Inside the hinge of locking tongs, a 1 mm steel lock plate slides across a 5 mm tube, midway between two cheeks 20.2 mm apart, and one of these pieces on each side keeps it there. The plate's solid rails begin 5.6 mm from its centreline, with weak spring fingers inside them; a 25 N sideways knock on its ring, 42.5 mm from the tube's axis, must reach the rails only. Anything turning round the axis has 9.1 mm of radius, either piece may have to carry a spring coil whose bore shrinks to 11.9 mm and which needs 7.7 mm of length beside the cheek, and the hinge sees 130 °C and dishwashers; the yearly need is 400,000.

Since the plate needs guiding on both sides and the coil needs a core on one, a single shape does both jobs: a flange with a hub. I mould it in glass-filled PA6, which suits 130 °C and runs on steel without grease.

The flange is 17 mm across. It reaches almost 3 mm over the rails and stays 0.6 mm inside the free radius. The knock levers about 100 N onto its rim, so it is 1.5 mm thick, with a 0.5 mm fillet at the hub.

The hub is 11 mm, which leaves the tightened coil 0.9 mm of freedom. Overall the piece is 9.45 mm long; two of them and the plate fill 19.9 of the 20.2 mm, so the plate slides but hardly rattles.

Hub and bore have half a degree of draft. The bore narrows from 5.3 to 5.14 mm and still passes the tube.

CAD program (OpenSCAD, mm):

```openscad
// Spacer.

$fn = 96;

SHEET = 0.9;
SHANK_W = 22;
CHEEK_PLAY = 0.2;
BUSH_L = SHANK_W - 2 * SHEET - CHEEK_PLAY;
PLATE_T = 1;
FLANGE_D = 17;
FLANGE_H = 1.5;
HUB_D = 11;
HUB_R = 0.5;
SPACER_BORE = 5.3;
DRAFT = 0.5;
LOCK_PLAY = 0.1;  // of the plate between the flanges
SPACER_AT = (PLATE_T + LOCK_PLAY) / 2;
SPACER_L = BUSH_L / 2 - SPACER_AT;

module spacer() {
    rotate_extrude()
        offset(r = -HUB_R) offset(delta = HUB_R)
            polygon([
                [SPACER_BORE / 2, 0],
                [FLANGE_D / 2, 0],
                [FLANGE_D / 2, FLANGE_H],
                [HUB_D / 2, FLANGE_H],
                [HUB_D / 2 - (SPACER_L - FLANGE_H) * tan(DRAFT), SPACER_L],
                [SPACER_BORE / 2 - SPACER_L * tan(DRAFT), SPACER_L]
            ]);
}

spacer();
```
